On the tail of a crop-spraying drone a satellite receiver lies on a raised hood, and needs a cover that it can see through.

- The hood's top is flat. Its sides spread downward by 1 degree; 4 mm below the top it measures 43.4 x 105.4 mm, with corners of about 6 mm. To its left and right the body's top lies 5 mm below the hood's, and a rim must stay clear of it.
- The receiver stands on the top, 34 x 44 x 11 mm, its middle 12 mm to the right of the hood's centre. Its lead goes down through a sealed hole 30 mm to the left.
- Two 3.4 mm holes, 44 mm left and right of centre and 0.5 mm behind it, take 2.9 x 9.5 mm tapping screws from below, through a 2.3 mm wall.
- Rain, hosing, pesticide and full sun. The receiver and the lead's hole are sealed by themselves.
- Loads are only downwash and a careless hand.
- 2,000 a year, coloured to match the body.

Metal or carbon would blind the receiver, so this is a plastic moulding. ASA keeps its colour and toughness in the sun, and needs no paint.

The lid is a shallow box with 2.3 mm walls. Its rim reaches 4 mm down over the hood with 0.2 mm of play a side, so that water runs off outside the joint. The roof's inner face is 12.7 mm above the hood, 1.7 mm clear of the receiver.

Two bosses hang from the roof and stand on the hood, which sets the height. Their 2.4 mm pilot holes are 12.7 mm deep, and the screws enter them by 7.2 mm. Coming from below, the screws leave no hole in the roof. But the rim does not keep out a hose, and the two screw holes lead into the body. Round each, the boss alone would set only 1.25 mm of bare plastic against the water. So before the lid is screwed on, the end of each boss gets a ring of neutral-cure silicone, which is squeezed shut round the hole. It must cure before the first hosing, and be renewed whenever the lid has been off. Walls have 1 degree of draft, inside corners a 1.2 mm cove, and the top edge is rounded by 2 mm for hands.

The model, in build123d:

```python
"""Hood lid, drawn where it sits on the aircraft: x forward, y left, z up. The middle of the hood's top is at (-311, 0, 751)."""

import math
from build123d import *

DRAFT = 1
SHELL_WALL = 2.3
SHELL_COVE = 1.2
PILOT = {3: 2.4, 4: 3.2}  # for ST2.9 and ST3.9 tapping screws
REAR_RIM_Z = 725
GASKET_GAP = 2.9
SHELL_BOSS_D = 6
DECK_X = -290
HOOD_X, HOOD_HALF, HOOD_Z = (-333, DECK_X), 53, 751
LID_Z, LID_PLAY = (747, 766), 0.2
LID_SCREWS = [(sum(HOOD_X) / 2, y) for y in (44, -44)]  # from inside the shell
CUT = Mode.SUBTRACT


def tan(degrees):
    return math.tan(math.radians(degrees))


def box(x0, x1, y0, y1):
    return [(x0, y0), (x1, y0), (x1, y1), (x0, y1)]


def leftward(outline):
    """The outline, running counterclockwise."""
    area = sum(a[0] * b[1] - a[1] * b[0] for a, b in zip(outline, outline[1:] + outline[:1]))
    return outline if area > 0 else outline[::-1]


def inset(outline, by):
    """The outline with every side moved inward."""
    outline, corners = leftward(outline), []
    for a, b, c in zip(outline[-1:] + outline[:-1], outline, outline[1:] + outline[:1]):
        m, n = (Vector(p[1] - q[1], q[0] - p[0]).normalized() for p, q in ((a, b), (b, c)))
        corner = Vector(b) + (m + n) * (by / (1 + m.dot(n)))
        corners.append((corner.X, corner.Y))
    return corners


def prism(outline, z0, z1, draft=0, r=0, on=Plane.XY):
    """An outline drawn at z0 and extruded to z1; the draft narrows it on the way."""
    with BuildPart() as part:
        with BuildSketch() as sketch:
            Polygon(*leftward(outline), align=None)
            if r:
                fillet(sketch.vertices(), r)
        extrude(amount=abs(z1 - z0), taper=draft)
        if z1 < z0:
            mirror(about=Plane.XY, mode=Mode.REPLACE)
    return part.solid().moved(on.offset(z0).location)


def post(d, z0, z1, draft=0, at=(0, 0), on=Plane.XY):
    """A round post of diameter d at z0; the draft narrows it toward z1."""
    base, high = Plane(origin=on.from_local_coords((*at, z0)), x_dir=on.x_dir, z_dir=on.z_dir * math.copysign(1, z1 - z0)), abs(z1 - z0)
    return Solid.make_cone(d / 2, d / 2 - high * tan(draft), high, base) if draft else Solid.make_cylinder(d / 2, high, base)


def inside_corners(part, over=2):
    """The edges in which two faces meet at an inside corner, folded by more than so many degrees."""
    sides, corners = {}, ShapeList()
    for face in part.faces():
        for edge in face.edges():
            sides.setdefault(edge, []).append(face)
    for edge, faces in sides.items():
        if len(faces) == 2 and edge.length > 0:
            left, right = (face.normal_at(edge @ 0.5) for face in faces)
            if left.cross(right).dot(edge % 0.5) < 0 and left.get_angle(right) > over:
                corners.append(edge)
    return corners


seat = (LID_Z[0] - REAR_RIM_Z - GASKET_GAP - 1) * tan(DRAFT) - LID_PLAY
outline = inset(box(HOOD_X[0], HOOD_X[1] + 1, -HOOD_HALF, HOOD_HALF), seat)
with BuildPart() as lid:
    add(prism(inset(outline, -SHELL_WALL), *LID_Z, DRAFT, 6 + SHELL_WALL - seat))
    fillet(lid.faces().sort_by(Axis.Z)[-1].edges(), 2)
    add(prism(outline, LID_Z[0], LID_Z[1] - SHELL_WALL, DRAFT, 6 - seat), mode=CUT)
    add([post(SHELL_BOSS_D + 0.4, LID_Z[1] - 1, HOOD_Z, DRAFT, p) for p in LID_SCREWS])  # their ends are bedded in silicone on the hood
    fillet(inside_corners(lid.part), SHELL_COVE)
    add([post(PILOT[3], HOOD_Z, LID_Z[1] - SHELL_WALL, at=p) for p in LID_SCREWS], mode=CUT)

result = lid.part
```
